This cover shields a speed controller that lies between a drone's arm and the motor above it.

Measure from the motor axis on the base plate's top face, with x outward along the arm. The plate is 140 x 67 mm, from x = -88 to 52. The controller covers x = -33 to 39 and y = ±21 and is 13 mm high. Its two screw ears, 9 x 10 mm, are centred at (-31, -24.5) and (34, 24.5), so they reach y = ±29.5; they are 2.6 mm thick, 5.6 mm with their screw heads. The motor's flat foot, 99 mm across, stands 18 mm above the plate on four steel spacers, 6 mm in diameter, at x = ±20, y = ±28. Those spacers carry the motor's load. The foot is open in the middle, where the head of the shaft's screw, 9.5 mm across, spins 1.25 mm above the foot's underside. From 5.5 mm above the foot's underside a bell 104 mm across spins.

Thick leads come up through the plate round x = -66 and need 20 mm of height to bend toward the controller. Three phase leads rise into the motor through a 12 mm hole at x = -28.

Rain, pesticide and a warm controller are normal. Yearly need: 8,000.

Two heights are needed: just less than the spacers' 18 mm under the motor, and more where the leads bend. The cover is a box, 140 x 66 mm, with a flat top at 17.8 mm. A hump 30 mm high stands inward of x = -56. That face clears the spinning bell by 4 mm, and it leans away as it rises.

With a 2.5 mm wall the flat part leaves 15.3 mm inside, 2.3 mm over the controller. The hump leaves 27.5 mm for the leads.

Four posts with 6.2 mm bores surround the spacers, so that the steel takes the screw load and the plastic only locates. For that the flat top and the posts end 0.2 mm below the spacers' tops. At the spacers' full 18 mm, a cover moulded 0.1 mm too high would be clamped in the steel's place, creep and let the motor's screws slacken; at 17.8 mm the same cover still has 0.1 mm to spare. The price is 0.2 mm of play between the plate and the motor's foot, which keep the cover captive. The posts merge with the side walls and stay 1.5 mm clear of the controller's body and 1.1 mm clear of its ears. The top has a 12 mm hole for the phase leads and a 16 mm hole on the motor axis.

Glass-filled nylon stands the heat and is injection moulded. The walls have 1 degree of draft, and everything opens toward the rim, so the tool is a plain cavity and core.

CAD program (CadQuery, mm):

```python
"""Mount cover. The origin lies on the motor axis, 27 mm below the base plate's top face."""

import math
import cadquery as cq

BOTH = (1, -1)


def tan(angle):
    return math.tan(math.radians(angle))


DRAFT = 1
WALL = 2.5
CLAMP_TOP = 24
# MOUNT_TOP lies 0.2 below the tops of the steel spacers, so that they take the screw load
MOUNT_FROM, MOUNT_TO, MOUNT_HALF, PLATE_T, MOUNT_TOP, MOUNT_HUMP, HUMP_TO = -88, 52, 33, 3, 44.8, 57, -56
PLATE_TOP = CLAMP_TOP + PLATE_T
MOTOR_SCREWS = [(i * 20, j * 28) for i in BOTH for j in BOTH]
PHASE_X = -28
PHASE_HOLE = 12


def mount_cover_form(inset):
    outline = (
        cq.Sketch()
        .rect(MOUNT_TO - MOUNT_FROM - 2 * inset, 2 * (MOUNT_HALF - inset))
        .vertices()
        .fillet(6 - inset)
    )
    form = (
        cq.Workplane("XY", origin=((MOUNT_FROM + MOUNT_TO) / 2, 0, PLATE_TOP))
        .placeSketch(outline)
        .extrude(MOUNT_HUMP - inset - PLATE_TOP, taper=DRAFT)
    )
    x, z = HUMP_TO - inset, MOUNT_TOP - inset
    step = (
        cq.Workplane("XZ")
        .polyline([(x, z), (80, z), (80, 70), (x - (70 - z) * tan(8), 70)])
        .close()
        .extrude(50, both=True)
    )
    return form.cut(step)


screw_pads = (
    cq.Workplane("XY", origin=(0, 0, MOUNT_TOP - 1))
    .placeSketch(
        cq.Sketch()
        .rarray(2 * 20, 2 * (28 - 0.7), 2, 2)
        .rect(11, 9.5)
        .reset()
        .vertices()
        .fillet(2)
    )
    .extrude(PLATE_TOP - (MOUNT_TOP - 1), taper=0.6)
)

top = cq.Workplane("XY", origin=(0, 0, MOUNT_TOP))
screw_holes = top.pushPoints(MOTOR_SCREWS).circle(6.2 / 2).extrude(PLATE_TOP - MOUNT_TOP, taper=-0.6)
phase_hole = top.center(PHASE_X, 0).circle(PHASE_HOLE / 2).extrude(-WALL, taper=-DRAFT)
motor_hole = cq.Workplane("XY", origin=(0, 0, MOUNT_TOP)).circle(16 / 2).extrude(-WALL, taper=-DRAFT)

cover = (
    mount_cover_form(0)
    .cut(mount_cover_form(WALL))
    .union(screw_pads)
    .cut(screw_holes)
    .cut(phase_hole)
    .cut(motor_hole)
)

result = cover
```
